A vertical 370 W motor drives a coolant pump below it; its shaft carries rotor and fan. Heights count from the motor's mounting face.

- Drive end: 14 mm across, reaching to -30 mm. Key 5 x 5 x 16 mm, centred at -15 mm, 3 mm deep in the shaft.
- Ball bearings: 15 mm bore, 11 mm wide, from 10 mm and from 136 mm. The lower one must hold the shaft both ways.
- Lip seals for a 14 mm shaft: -1.5 to 5.5 mm and 151 to 158 mm.
- Rotor core: plain 19.5 mm bore, 53 to 121 mm.
- Fan: plastic, 10 mm bore with a flat 4 mm from the axis, hub from 161 to 172 mm.
- Fan cover: inside at 190.7 mm.
- Load: 1.03 Nm at 3,420 rpm, and 200 N pulling down.
- Yearly need: 10,000.

Core, bearings and fan slide on from the ends, so the shaft is thickest in the middle and steps down both ways. It is turned from C45 bar, 205 mm long, with ground seats and a milled keyway and fan flat.

The middle is 19.54 mm across, 0.04 mm tight in the rotor core. Its lower shoulder, at 21 mm, rests on the lower bearing and passes the 200 N into it. A circlip in a groove just under that bearing stops the shaft from lifting.

The bearing seats are 15.01 mm, for a light press fit. Both seal tracks stay at 14 mm, so the bearings pass over them without scoring the surface on which the lips run.

At the top the fan sits 0.08 mm tight on a 10.08 mm seat. The flat drives it, and a second circlip keeps it from climbing off.

Strength does not set the sizes. The keyway leaves a round of 11 mm, where the torque gives 16 x 1,030 / (3.14 x 11³) = 4 MPa.

The part in CadQuery (millimetres):

```python
"""Motor shaft."""

import cadquery as cq

IMMERSION = 287
HEAD_H = 76
MOTOR_Z = IMMERSION + HEAD_H
STUB_D = 14
STUB_L = 30
KEY_W = 5
KEY_L = 16
KEY_Z = -15
KEY_IN_SHAFT = 3
SHIELD_H = 13
HOUSING_H = 125
BEARING_BORE = 15
BEARING_W = 11
LOWER_BEARING_Z = 10
UPPER_BEARING_Z = -2
HOUSING_Z = MOTOR_Z + SHIELD_H
TOP_SHIELD_Z = HOUSING_Z + HOUSING_H
PRESS = 0.04
ROTOR_BORE = 19.5
FAN_SEAT_D = 10
FAN_FLAT = 4
FAN_HUB_L = 11
FAN_GROOVE_D = 9.6
FAN_END = 3
FAN_Z = 524


def motor_shaft_line():
    """Radius and height above the motor's face, from the drive end up. Both lip seals run on the stub's size, which the bearings pass freely."""
    stub, seat, body, fan = STUB_D / 2, (BEARING_BORE + 0.01) / 2, (ROTOR_BORE + PRESS) / 2, (FAN_SEAT_D + 2 * PRESS) / 2
    low, high, fan_z = LOWER_BEARING_Z, TOP_SHIELD_Z - MOTOR_Z + UPPER_BEARING_Z, FAN_Z - MOTOR_Z
    clip, groove, top = fan_z + FAN_HUB_L, FAN_GROOVE_D / 2, high + BEARING_W
    return [(stub - 0.7, -STUB_L), (stub, -STUB_L + 0.7), (stub, low - 4), (seat, low - 2.5), (seat, low - 1.1), (14.3 / 2, low - 1.1), (14.3 / 2, low), (seat, low),
            (seat, low + BEARING_W), (body - 0.3, low + BEARING_W), (body, low + BEARING_W + 1), (body, high - 1), (body - 0.3, high), (seat, high), (seat, top + 0.5), (stub, top + 2),
            (stub, fan_z - 1), (stub - 0.3, fan_z), (fan, fan_z), (fan, clip), (groove, clip), (groove, clip + 1.1), (fan, clip + 1.1), (fan, clip + FAN_END - 0.7), (fan - 0.7, clip + FAN_END)]


line = motor_shaft_line()
shaft = (
    cq.Workplane("XZ")
    .polyline([(0, line[0][1]), *line, (0, line[-1][1])])
    .close()
    .revolve(360, (0, 0, 0), (0, 1, 0))
)

keyway = (
    cq.Workplane(cq.Plane(origin=(STUB_D / 2 - KEY_IN_SHAFT, 0, KEY_Z), xDir=(0, 0, 1), normal=(1, 0, 0)))
    .slot2D(KEY_L, KEY_W)
    .extrude(KEY_W)
)

fan_flat = (
    cq.Workplane("XY", origin=(FAN_FLAT, 0, FAN_Z - MOTOR_Z))
    .box(5, FAN_SEAT_D, FAN_HUB_L + FAN_END, centered=(False, True, False))
)

result = shaft.cut(keyway).cut(fan_flat)
```
